- This is the outer shell of a vacuum oven's door. It carries a sprung glass pane, gives a clear view at least 150 mm square, and hides the pane's rails and gasket.
- Datum: the door's centre; depths are forward of the front panel's face.
- The pane's rails fill 259 x 258 mm, from 6 to 24 mm forward. Their inner edges lie 104 mm above and below the centre; the gasket begins 102.5 mm from it.
- Four springs on M3 studs at (±124, ±111) push on the shell from behind, 37 N in all. They need a seat 32 mm forward.
- Two 25 N magnets, at (124.5, ±45), end 32 mm forward and must hold the shell directly.
- A hinge leaf, 254 mm tall and 21 mm deep, goes on the left side.
- A handle is screwed on from behind with two M4 screws at (117.5, ±74), and is pulled with up to 40 N.
- To the right, a handwheel begins 141.5 mm from the centre.
- 500 a year.

The shell bears only the pane's weight, the springs, the magnets and the hand. Folded 1.5 mm sheet is enough. DC01 is magnetic, so the magnets hold the inside of the face and no strike plates are needed.

- The pan is 265 mm square, 262 inside. That leaves 1.5 mm beside the rails and 2 mm above and below them, and 9 mm to the handwheel.
- It is 28 mm deep. Its inner face lies 32 mm forward, where springs and magnets end, and its rim comes 0.5 mm further back than the rails.
- The window is 178 mm square. It beats the 150 mm asked, and its edge, 89 mm from the centre, still covers rails and gasket.
- All four folds have a 1.5 mm inside radius. Top and bottom lap the ends of the sides with a 0.2 mm seam, which is welded and dressed before powder coating.
- Two 4.5 mm holes take the handle's screws.

The model, in OpenSCAD:

```openscad
// Door pan. The origin is the centre of its face's outside, 33.5 mm forward of the front panel's face; y points up and z to the user.

$fn = 96;

T = 1.5;
BEND_R = 1.5;
CLEAR = 4.5;  // M4
DOOR = 265;
DOOR_DEPTH = 28;
WINDOW = 178;
HANDLE_X = 117.5;
HANDLE_SCREWS = [-74, 74];

bend = T + BEND_R;
seam = 0.2;
side = DOOR / 2 - bend - 4 * seam;
eps = 0.01;

module brick(w, h, z0, z1) {
    translate([-w / 2, -h / 2, z0])
        cube([w, h, z1 - z0]);
}

// Area under a flat top at y = 0 with corners of radius r, down to y = leg.
module arch(width, r, leg) {
    hull() {
        for (x = [-1, 1])
            translate([x * (width / 2 - r), -r])
                circle(r);
        translate([-width / 2, leg])
            square([width, -r - leg]);
    }
}

// Section of a U of sheet t thick, with bends of inside radius r and legs down to y = leg.
module channel(width, t, r, leg) {
    difference() {
        arch(width, r + t, leg);
        translate([0, -t])
            arch(width - 2 * t, r, leg + t - eps);
    }
}

module folded(length) {
    linear_extrude(length, center = true)
        channel(DOOR, T, BEND_R, -DOOR_DEPTH);
}

module pierce(d, places, depth = T) {
    for (p = places)
        translate(p)
            cylinder(d = d, h = 2 * depth + 2 * eps, center = true);
}

module pan() {
    difference() {
        union() {
            difference() {
                rotate([90, 0, 90])
                    folded(DOOR);
                for (x = [-1, 1])
                    translate([x * (DOOR - bend + eps) / 2, 0, 0])
                        brick(bend + eps, DOOR - 2 * (bend + seam), -T - eps, eps);
            }
            rotate([90, 0, 0])
                folded(2 * side);
            for (x = [-1, 1])
                translate([x * (DOOR - T) / 2, 0, 0])
                    brick(T, DOOR - 2 * (T + seam), -DOOR_DEPTH, -bend);
        }
        brick(WINDOW, WINDOW, -T - eps, eps);
        pierce(CLEAR, [for (y = HANDLE_SCREWS) [HANDLE_X, y, 0]]);
    }
}

pan();
```
